A vertical-shaft engine of 35 kg stands on a mower deck of 4 mm sheet, which needs reinforcing under it. With the crankshaft's axis as datum, the engine has four M10 threads on a 254 mm circle, at 45° to the machine's length. Its bolts come from below, through the deck. The deck has a 70 mm hole for the shaft. Two bearer tubes cross the deck ahead and behind, with facing sides 124 mm from the axis, and must receive the engine's load. If a blade is lost, the cutter pulls sideways with 6 kN, turning with the shaft, 80 mm below the engine's face. One is needed for each of 300 machines a year.

The lost blade sets the thickness. It tilts the engine with 6 kN × 80 mm = 480 N·m. The pull turns, and is worst when it points at a bolt: that bolt and the one opposite, 254 mm away, then carry the tilt alone, with 480 N·m ÷ 254 mm = 1.9 kN each, 34 mm from the bearer.

An 8 mm plate, 224 mm wide, gives each bolt half its width, which has 1,195 mm³ against bending: 1,890 N × 34 mm ÷ 1,195 = 54 MPa. The 4 mm deck alone would see four times as much, which is poor for a load that turns with the shaft.

The plate is 248 mm long and fills the gap between the bearers, so it can be welded to both. Its 224 mm width leaves 22 mm from each bolt's centre to the edge. The centre hole is 70 mm, to match the deck, and the bolt holes are 11 mm. It is one flat laser cut in S235, which welds readily to deck and tubes.

The part in FreeCAD (millimetres):

```python
"""Engine doubler."""

import FreeCAD as App
import Part
from FreeCAD import Vector
from math import cos, radians, sin

CLEAR = {3: 3.4, 4: 4.5, 5: 5.5, 6: 6.6, 8: 9, 10: 11, 12: 13, 16: 17}  # clearance holes by thread
DOUBLER, DOUBLER_T, ENGINE_PCD, CRANK_HOLE = (248, 224), 8, 254, 70  # the 10 inch bolt circle of vertical-shaft engines


def polar(radius, angle):
    return radius * cos(radians(angle)), radius * sin(radians(angle))


ENGINE_BOLTS = [polar(ENGINE_PCD / 2, 45 + 90 * k) for k in range(4)]


def make_doubler():
    width, depth = DOUBLER
    plate = Part.makeBox(width, depth, DOUBLER_T, Vector(-width / 2, -depth / 2, 0))
    corners = [e for e in plate.Edges if abs(e.tangentAt(e.FirstParameter).z) > 0.99]
    plate = plate.makeFillet(6, corners)
    holes = [Part.makeCylinder(CRANK_HOLE / 2, DOUBLER_T)]
    for x, y in ENGINE_BOLTS:
        holes.append(Part.makeCylinder(CLEAR[10] / 2, DOUBLER_T, Vector(x, y, 0)))
    return plate.cut(holes)


result = make_doubler()
Part.show(result)
```
